When the closing cord goes slack, this part opens one digit of a prosthetic hand at its knuckle. It surrounds a pin that is 5 mm thick in three of the digits and 4 mm in two, inside a slot 7.1 mm wide and 7.2 mm across. Palm and finger each offer a pocket that reaches 9.8 mm from the pin's axis, with a roof 3.45 mm above that axis to push on; the two point opposite ways, in line when the finger is straight. The joint turns 90°. At the open stop the heaviest finger weighs on it with 7 N mm, and the part should give about twice that. It must last 500,000 strokes in sweat. With five digits to a hand, 1,500 are needed a year.

A torsion spring fits round the pin and pushes on both pockets directly. One size serves all five digits, so its inside must clear the 5 mm pin.

Stainless spring wire of 0.7 mm is wound to 6.2 mm mean diameter, which leaves 5.5 mm inside and 6.9 mm outside. Eight turns at 0.72 mm pitch are 6.5 mm long, and 6.6 mm with the joint shut, inside the 7.1 mm slot. Closing winds the coil tighter, and it still clears the pin. The legs are 9 mm long.

With the legs' bending included, the rate is about 13.8 N mm per radian. A preload of 60° gives 14 N mm at the open stop; at 90° of travel it is 36 N mm. The wire then bears about 1,170 MPa, some 60% of its strength, so the life has to be proved by test.

CAD program (CadQuery, mm):

```python
"""Knuckle spring, drawn as it sits with the knuckle 33 degrees shut; Y is the pin's axis, and X points to the fingertip.
Don't wind it to this shape: free, it has 7 5/6 turns, and its legs stand 60 degrees short of in line, which gives the preload."""

import cadquery as cq

WRIST_TRAVEL, WRIST_BACK, WRIST_POSE = 35, 14, 12  # stop to stop; bent back at the open stop; bent forward as it stands
SHUT = (WRIST_BACK + WRIST_POSE) / WRIST_TRAVEL  # how far the hand is closed as it stands
FINGER_CLOSE = (44.5, 27.5)  # knuckle and middle joint when the three pads meet
WIRE, R, PITCH, TURNS = 0.7, 3.1, 0.72, 8  # 14 N mm at the open stop, against 7 of the heaviest finger's weight
POSE = FINGER_CLOSE[0] * SHUT
LEG_L = 9


def spot(angle, x=0, y=0, z=0):
    """A point of a frame turned about the pin's axis."""
    frame = cq.Location((0, 0, 0), (0, 1, 0), angle)
    return cq.Vector(*(frame * cq.Location((x, y, z))).toTuple()[0])


def coil_ends(r, pitch, turns, pose):
    """The degrees through which a torsion spring is wound as it sits, and the tips of its rear and front leg."""
    turn = 360 * turns + pose
    half = pitch * turn / 720
    return turn, spot(-pose, -LEG_L, -half, r), cq.Vector(LEG_L, half, r)


turn, rear, front = coil_ends(R, PITCH, TURNS, POSE)
count = 2 * TURNS
rise = (front.y - rear.y) / count
lap = cq.Wire.makeHelix(PITCH, rise, R)
laps = []
for k in range(count):
    start = cq.Plane(
        origin=(0, rear.y + k * rise, 0),
        xDir=spot(-POSE + k * turn / count, z=1),
        normal=(0, 1, 0),
    )
    laps += lap.moved(cq.Location(start)).Edges()

helix_start = spot(-POSE, 0, rear.y, R)
helix_end = cq.Vector(0, front.y, R)
wire = cq.Wire.assembleEdges(
    [cq.Edge.makeLine(rear, helix_start), *laps, cq.Edge.makeLine(helix_end, front)]
)

result = (
    cq.Workplane(cq.Plane(origin=rear, normal=helix_start - rear))
    .circle(WIRE / 2)
    .sweep(cq.Workplane(obj=wire), transition="transformed")
)
```
